Needed 600 times a year, this wheel takes a servo motor's drive into a hollow reducer at a robot's shoulder or elbow and halves its speed. It mounts on the reducer's input, 52 mm across with six M4 threads on a 41 mm circle; measured from that end face, a 24-tooth pinion of module 1.5 and 20° pressure angle, 54 mm off the axis, has its teeth from 2.5 mm behind to 11.5 mm in front, and the housing's wall is 15 mm in front. A cable tube 30 mm across stands still in the centre while the wheel turns in grease at up to 1,500 rpm, reverses often and passes about 9.4 N m at peak.

Halving the speed of 24 teeth takes 48, on a 72 mm pitch circle. The peak tooth force is 9.4 / 0.036 = 260 N, which 12 mm wide teeth carry at roughly 36 MPa in bending. Wear decides the material instead: 16MnCr5, turned, hobbed and case hardened, with its seat ground afterwards.

A recess 52 mm across and 2 mm deep centres the wheel on the reducer's input. The 12 mm face then lies wholly within the pinion's 14 mm, so a small axial error costs no contact. Grinding leaves a radius of about 0.3 mm in a plain inner corner, which can keep the wheel nearly that far off the reducer's end face. As floor and wall are both ground, a groove 0.7 mm wide is turned into the corner at 45° before hardening, and reaches 0.5 mm into each. Between the groove and the chamfer at the recess's mouth, 1 mm of ground wall is left to centre the wheel.

The web is 5 mm thick and sits 5 mm below the rim's face, which hides the 4 mm heads of six M4 screws. The bore is 32 mm and clears the still tube by 1 mm all round. Each tooth is thinned by 0.06 mm for backlash.

CAD program (build123d, mm):

```python
"""Arm centre gear. z = 0 is the rim's back, 2 mm behind the reducer's end face, and z points to the housing's wall."""

import math
from typing import NamedTuple
from build123d import *

LEAD_IN = 0.5


def polar(r, angle, about=(0, 0)):
    return about[0] + r * math.cos(math.radians(angle)), about[1] + r * math.sin(math.radians(angle))


def ring(r, count, start=0):
    return [polar(r, start + 360 * k / count) for k in range(count)]


def top(z):
    return Plane.XY.offset(z)


def rod(plane, r, z0, z1, at=(0, 0)):
    return Solid.make_cylinder(r, z1 - z0, Plane(plane.from_local_coords((*at, z0)), plane.x_dir, plane.z_dir))


def cut(*solids):
    add(list(solids), mode=Mode.SUBTRACT)


CLEARANCE = {3: 3.4, 4: 4.5, 5: 5.5, 6: 6.6, 8: 9}


class Holes(NamedTuple):
    """Holes that start in a plane whose normal points out of the metal."""

    plane: Plane
    spots: list
    d: float
    depth: float
    through: bool = False


def drill(*rows):
    cut(*(rod(h.plane, h.d / 2, -h.depth, 0, spot) for h in rows for spot in h.spots))


class Motor(NamedTuple):
    """AC servo motor. Its face is z = 0, the shaft points to -z and the plugs to -x."""

    watts: int
    torque: float
    brake: float
    frame: float
    corner: float
    pilot: float
    circle: float
    screw: int
    flange: float
    shaft: float
    shaft_l: float
    key: float
    length: float
    grams: int

    def plug(self, kind):
        """The middle of the power or the encoder plug."""
        side, along = (1, 0.5) if kind == "power" else (-1, 0.87)
        return Vector(-self.frame / 2 - PLUG_H / 2, side * self.frame / 7, along * self.length)


MOTOR_1000 = Motor(1000, 3.18, 3.2, 80, 17, 70, 90, 6, 10, 19, 35, 6, 149, 3500)
PLUG_H = 11
MODULE, PINION_TEETH, BACKLASH, GEAR_W, GEAR_RECESS, GEAR_WEB, GEAR_RIM = 1.5, 24, 0.06, 12, 2, 5, 7.5
GRIND_RELIEF = 0.5  # how far the groove in the recess's corner reaches into its floor and its wall, which are both ground


class Cycloid(NamedTuple):
    """A hollow cycloidal reducer with its spur stage, cable tube and motor. Its torque holds at 15 rpm of the output, and its moment for the main bearings."""

    flange_d: float
    body_d: float
    case_circle: float
    out_d: float
    out_circle: float
    hub_d: float
    hub_circle: float
    tube_d: float
    tube_bore: float
    seal: tuple
    chamber_r: float
    ratio: int
    teeth: int
    torque: int
    moment: int
    grams: int
    motor: Motor

    @property
    def apart(self):
        return MODULE * (self.teeth + PINION_TEETH) / 2


J2 = Cycloid(156, 130, 144, 108, 84, 52, 41, 30, 25, (40, 7), 79, 60, 48, 245, 780, 5700, MOTOR_1000)


def broken(section, *corners_at, size=LEAD_IN):
    """The section with chamfers at those of its corners."""
    out = []
    for k, p in enumerate(section):
        ways = [(Vector(*q) - Vector(*p)).normalized() * size for q in (section[k - 1], section[(k + 1) % len(section)])]
        out += [(p[0] + w.X, p[1] + w.Y) for w in ways] if k in corners_at else [p]
    return out


def spin(section):
    with BuildSketch(Plane.XZ) as half:
        Polygon(*section, align=None)
    revolve(half.sketch, axis=Axis.Z)


def tooth_gaps(teeth, z0, z1):
    """All that lies outside an involute gear; a tooth stands on x."""
    pitch_r, angle = MODULE * teeth / 2, math.radians(20)
    base_r, tip_r, root_r = pitch_r * math.cos(angle), pitch_r + MODULE, pitch_r - 1.25 * MODULE

    def flank(r):
        a = math.acos(min(base_r / r, 1))
        return math.degrees((math.pi * MODULE / 2 - BACKLASH) / (2 * pitch_r) + math.tan(angle) - angle - math.tan(a) + a)

    start = max(base_r, root_r)
    radii, step, edges = (start, (start + tip_r) / 2, tip_r), 360 / teeth, []
    for k in range(teeth):
        up, down = ([polar(r, k * step + way * flank(r)) for r in radii] for way in (-1, 1))
        root = [polar(root_r, k * step + a) for a in (flank(start), step / 2, step - flank(start))]
        edges += [Edge.make_three_point_arc(*up), Edge.make_three_point_arc(up[2], polar(tip_r, k * step), down[2]), Edge.make_three_point_arc(*down[::-1]), Edge.make_three_point_arc(*root)]
        if start > root_r:
            edges += [Edge.make_line(down[0], root[0]), Edge.make_line(root[2], polar(start, (k + 1) * step - flank(start)))]
    return Solid.extrude(Pos(0, 0, z0) * Face(Wire.make_circle(tip_r + 2), [Wire(edges)]), (0, 0, z1 - z0))


def gear_section(d, more=0.0):
    tip_r, bore_r, rim_r, web = MODULE * (d.teeth / 2 + 1) + more, d.tube_d / 2 + 1, MODULE * d.teeth / 2 - GEAR_RIM, GEAR_RECESS + GEAR_WEB
    seat_r = d.hub_d / 2
    relief = [(seat_r - GRIND_RELIEF, GEAR_RECESS), (seat_r, GEAR_RECESS + GRIND_RELIEF), (seat_r + GRIND_RELIEF, GEAR_RECESS), (seat_r, GEAR_RECESS - GRIND_RELIEF)]
    return broken([(seat_r, 0), (tip_r, 0), (tip_r, GEAR_W), (rim_r, GEAR_W), (rim_r, web), (bore_r, web), (bore_r, GEAR_RECESS), *relief], 0, 4)


def gear_holes(d):
    return Holes(top(GEAR_RECESS + GEAR_WEB), ring(d.hub_circle / 2, 6), CLEARANCE[4], GEAR_WEB, True)


d = J2

with BuildPart() as gear:
    spin(gear_section(d, 1))
    drill(gear_holes(d))
    cut(tooth_gaps(d.teeth, -1, GEAR_W + 1))

result = gear.part
```
